Operators watch a wafer robot through a window in a hinged steel door. The window's pane goes on the inside of the door.

Requirements:

- The opening is 322 mm wide and 369 mm high, with 10 mm corner radii, in 1.5 mm stainless sheet.
- The door's outer face is polished and must show no screws around the window.
- The door is a tray 20 mm deep overall, and the pane must stay within that depth. Beside the opening, the latch leaves 55 mm free.
- Someone may lean a hand on the middle of the pane with 100 N. It must neither break nor come off.
- The door is swung by hand many times a day, so weight counts.
- The room is at 20 to 25 °C. Pane and steel may expand differently.
- 20 machines a year, with one pane each.

With no screws allowed, the pane is held by foam tape, 9 mm wide and 1 mm thick, which also gives as plastic and steel expand differently. The pane therefore overlaps the opening by 18 mm all round: 5 mm to keep the tape back from the opening, 9 mm of tape and 4 mm to the pane's edge. That makes it 358 × 405 mm.

I choose smoked cast acrylic. At 5 mm thick it weighs 358 × 405 × 5 mm³ × 1.19 g/cm³ = 0.86 kg. Glass of that size would hang 1.8 kg on the tape and the door.

Under a 100 N hand the middle bends about 4 mm (0.14 × 100 N × 332² mm² / (3,000 MPa × 5³ mm³)). A 3 mm sheet has less than a quarter of the bending stiffness.

The outline is laser-cut from flat sheet, which needs no tool for 20 a year. Its corners have 10 mm radii.

The model, in CadQuery:

```python
"""Door pane."""

import cadquery as cq

DOOR_WINDOW = ((333, 655), (1172, 1541))
PANE_T = 5


def extent(area, more=0):
    return tuple(ends[1] - ends[0] + more for ends in area[:2])


width, height = extent(DOOR_WINDOW, 36)

result = (
    cq.Workplane("XY")
    .rect(width, height)
    .extrude(-PANE_T)
    .edges("|Z")
    .fillet(10)
)
```
